Inside a small flying toy, a lithium pouch cell lies on the hub's floor under a circuit board. Something must keep the 8 g cell from rattling and hitting the board in a 1 m drop.

Datum is the cell's flat top. The board's smooth underside is 1.4 mm above it. The flat top measures 23.5 x 20.5 mm, with three of its edges bevelled by 0.6. The pouch may swell by up to 0.7 mm with age and must not be pinched or pricked when it does. The part has to stay put on the cell while the board is lowered on it. Dry indoor use, warm from the cell at most. 200,000 a year.

The gap is 1.4 mm when new and may shrink to 0.7, so the filler has to be soft over a long stroke. I take 2 mm foam. It is squeezed by 0.6 at assembly, which holds the cell down, and can still go to 0.7 when the pouch swells.

An adhesive back fixes it to the cell before the board comes down. It is 18 x 16 mm, which leaves at least 1.6 mm to the bevels. A hand-placed pad may then sit a little off and still not hang over the bevel. The corners are rounded to 2 mm so that they don't lift.

It is blanked from adhesive strip with a steel-rule die, since the outline is flat and the thickness comes with the strip.

CAD program (CadQuery, mm):

```python
"""Foam pad."""

import cadquery as cq

FOAM_L, FOAM_W, FOAM_T, FOAM_CORNER_R = 18, 16, 2, 2  # squeezed to 1.4, which leaves the pouch room to swell by a tenth

result = (
    cq.Workplane("XY")
    .rect(FOAM_L, FOAM_W)
    .extrude(FOAM_T)
    .edges("|Z")
    .fillet(FOAM_CORNER_R)
)
```
